A serving robot's drive wheel needs a hub between a bought tyre and its axle. Measure z outward along the axle, from the tyre's inner edge.

- The tyre is cast on a steel band: 90 mm bore, 22 mm wide, z 0 to 22. It must stay on without glue.
- The axle is 12 mm across and ends at z 23.5. A 15 mm washer and an M5 screw in its end clamp the hub against a 17 mm spacer, whose face is at z 12.
- A 4 × 4 × 10 mm key, centred at z 17.5, stands 1.5 mm out of the axle.
- A fixed bearing housing, 42 mm across, reaches out to z 10.
- Torque is 2.9 N m at peak; radial load is 320 N at most.
- Indoor floors, sometimes wet. 400 a year.

The housing reaches 10 mm into the tyre's width, so the hub has to be a dish. I turn it from 6061-T6 bar with a recess 80 mm wide and 12 mm deep, which clears the housing by 2 mm. That brings the tread closer to the bearings than a flat disc beyond the housing would.

The web behind the recess is 12 mm thick. It holds the whole key and ends 0.5 mm beyond the axle, so the washer clamps the hub and not the axle's end. The keyway is broached. Peak torque puts 2.9/0.006 = 483 N on the key; over 6 × 1.5 mm of flank that is 54 MPa, well within the alloy's strength.

The tyre's seat is 90.18 mm, a press fit, with a chamfer at the inner end to start the band. A 93 mm lip at the outer end stops it. The rim is 5 mm thick over the recess.

The model, in FreeCAD:

```python
"""Wheel hub. Dished, so that the tread runs over the bearings."""

import FreeCAD as App
import Part
from FreeCAD import Vector

WHEEL_W = 24
HUB_D = 90
HUB_RECESS = 80
HUB_WEB = 12
TYRE_W = 22
TYRE_SEAT = HUB_D + 0.18
HUB_LIP = 93
BEARING_BORE = 12
KEY_W = 4


def turned(*profile):
    """A solid of revolution about z, from (radius, z) corners."""
    points = [Vector(r, 0, z) for r, z in profile]
    face = Part.Face(Part.makePolygon(points + points[:1]))
    return face.revolve(Vector(0, 0, 0), Vector(0, 0, 1), 360)


HUB_BORE, HUB_KEYWAY = BEARING_BORE + 0.03, BEARING_BORE / 2 + 1.8


def hub_recess():
    """From the open side, which is z = 0."""
    r, deep = HUB_RECESS / 2, WHEEL_W - HUB_WEB
    return [(r + 0.5, 0), (r, 0.5), (r, deep), (HUB_BORE / 2 + 0.4, deep), (HUB_BORE / 2, deep + 0.4)]


def hub_outside():
    r = TYRE_SEAT / 2
    return [(r - 1, 0), (r, 1), (r, TYRE_W), (HUB_LIP / 2, TYRE_W), (HUB_LIP / 2, WHEEL_W)]


hub = turned(*hub_outside()[::-1], *hub_recess(), (HUB_BORE / 2, WHEEL_W))
keyway = Part.makeBox(HUB_KEYWAY, KEY_W, WHEEL_W + 2, Vector(0, -KEY_W / 2, -1))

result = hub.cut(keyway)
Part.show(result)
```
